A boiler's flue gas leaves the main heat exchanger downwards, turns in a plastic tray and rises through a duct beside the exchanger. This part closes the tray and joins it to both. 100,000 a year.

Datum: centre of the exchanger's outlet; x to the right, y towards the wall.
- Exchanger: outlet 196 × 56 mm with round ends. Six M5 threads at x = −95, −22 and 95, y = ±43. A soft gasket fills a 2 mm gap.
- Duct: 60 mm outside, 56 inside, vertical, at x = 42, y = −89. Its lip seal is 30 mm high and fits a 66.6 mm socket.
- Tray: polypropylene, with a flat flange 220 × 104 mm and a lobe of 44 mm radius round the duct's axis. Its passage to the duct is 74 mm wide. Two ribs in it, at x = 29 and 55, y = −51 to −29, are level with the flange and carry the lid under the gasket.

Gas at about 116 °C by estimate, acid condensate, slight pressure. The joint to the tray must stay gas-tight for life.

Acid condensate and a lifelong joint to a polypropylene tray settle the material: the lid is injection moulded in PP too, so the two can be hot-plate welded all round. Its plate is 2.5 mm thick and follows the tray's flange, lobe included, which gives the weld a flat land.

The exchanger's outlet is repeated at full size, 196 × 56 mm, so no edge stands in the gas.

Round the duct rises a socket 30 mm high, the height of the seal. It opens from 66.6 mm at the bottom to 67.2 at the mouth, which is the draft it needs. The hole below it is 56 mm, like the duct's bore. The duct's wall therefore stands on a ledge, and condensate runs down past it without a step.

The six screw holes are 7.6 mm wide. They pass steel sleeves round the M5 screws, which carry the clamping force that warm PP would creep under.

The part in FreeCAD (millimetres):

```python
"""Sump lid."""

from math import radians, tan

import FreeCAD as App
import Part
from FreeCAD import Vector

FLUE = (0, -155)
HX_X = -42
HX_Y = -66
CHAMBER = (196, 56)
FLANGE = (220, 104)
FLANGE_SCREWS = [(x, y) for x in (-95, -22, 95) for y in (-43, 43)]
SUMP_T = 2.5
LOBE = 74
FLUE_PIPE = 60
FLUE_SOCKET = 66.6
FLUE_SEAL_H = 30

DUCT = Vector(FLUE[0] - HX_X, FLUE[1] - HX_Y, 0)  # from the centre of the exchanger's outlet


def sump_flange():
    r = LOBE / 2 + 7
    a = Vector(DUCT.x - r, 0, 0)
    b = Vector(DUCT.x - r, DUCT.y, 0)
    c = Vector(DUCT.x + r, DUCT.y, 0)
    d = Vector(DUCT.x + r, 0, 0)
    outline = Part.Wire([
        Part.makeLine(a, b),
        Part.Arc(b, DUCT - Vector(0, r, 0), c).toShape(),
        Part.makeLine(c, d),
        Part.makeLine(d, a),
    ])
    lobe = Part.Face(outline).extrude(Vector(0, 0, SUMP_T))
    length, width = FLANGE
    flange = Part.makeBox(length, width, SUMP_T, Vector(-length / 2, -width / 2, 0))
    corners = [e for e in flange.Edges if e.BoundBox.ZLength > SUMP_T / 2]
    return flange.makeFillet(6, corners).fuse(lobe)


def flue_socket():
    """A round socket, with a draft of 0.6 degrees inside and out."""
    draft = FLUE_SEAL_H * tan(radians(0.6))
    outer = (FLUE_SOCKET + 5) / 2
    inner = (FLUE_SOCKET + 0.6) / 2
    base = DUCT + Vector(0, 0, SUMP_T)
    return Part.makeCone(outer, outer - draft, FLUE_SEAL_H, base).cut(
        Part.makeCone(inner - draft, inner, FLUE_SEAL_H, base)
    )


def chamber_slot():
    length, width = CHAMBER
    r = width / 2
    x = length / 2 - r
    outline = Part.Wire([
        Part.makeLine(Vector(-x, -r, 0), Vector(x, -r, 0)),
        Part.Arc(Vector(x, -r, 0), Vector(x + r, 0, 0), Vector(x, r, 0)).toShape(),
        Part.makeLine(Vector(x, r, 0), Vector(-x, r, 0)),
        Part.Arc(Vector(-x, r, 0), Vector(-x - r, 0, 0), Vector(-x, -r, 0)).toShape(),
    ])
    return Part.Face(outline).extrude(Vector(0, 0, SUMP_T))


screws = [Part.makeCylinder(3.8, SUMP_T, Vector(x, y, 0)) for x, y in FLANGE_SCREWS]
flue = Part.makeCylinder((FLUE_PIPE - 4) / 2, SUMP_T, DUCT)
chamber = chamber_slot()

result = sump_flange().fuse(flue_socket()).cut([*screws, flue, chamber]).removeSplitter()
Part.show(result)
```
